An air spring with two rubber lobes needs a closed ring round its waist to stop the air from blowing it out. Design one half of that ring; two identical halves meet end to end across a diameter.

The cords under the waist are 172 mm across, and the ring needs at least 2.5 mm of rubber between itself and them. The lobes on either side are 220 mm across and must stand well proud of the ring to keep it in place; they fold against it 50 times a minute. At 6.9 bar the ring carries 4.1 kN of tension, and it must not break at three times that. It goes over the uncured rubber tube, up to 160 mm across, and through a 150 °C cure. Press beds can be damp. Our welder joins separate pieces but can't close one length on itself, and we need 6,000 halves a year.

The lobes press on the ring at every stroke, so it should have no edges: I use solid round rod. At 8 mm it has 50 mm² of section, and 4.1 kN gives 82 N/mm² against a yield of about 205 for stainless steel 304. At triple load it reaches some 245 N/mm², so it would stretch but should hold, if the welds are sound.

The rod is rolled into an arc of exactly 180 degrees, with a centreline radius of 93 mm once the ring is sized. That makes the ring 178 mm inside, which leaves about 3 mm of rubber over the cords and passes the raw tube easily. Outside it is 194 mm, 13 mm below the lobes all round.

Square ends let two halves be butt welded. The ring is then expanded to size, which proves both welds, and dressed and polished so that no burr cuts the rubber. Stainless needs no coating that could wear off in the damp.

The model, in OpenSCAD:

```openscad
// Girdle hoop half.

$fn = 96;

hoop_od = 194;
hoop_rod = 8;
hoop_r = (hoop_od - hoop_rod) / 2;

// Round rod that holds the waist in; it is butt welded from two halves, not from one length
module half() {
    rotate_extrude(angle = 180, $fn = 360)
        translate([hoop_r, 0])
            circle(d = hoop_rod, $fn = 96);
}

half();
```
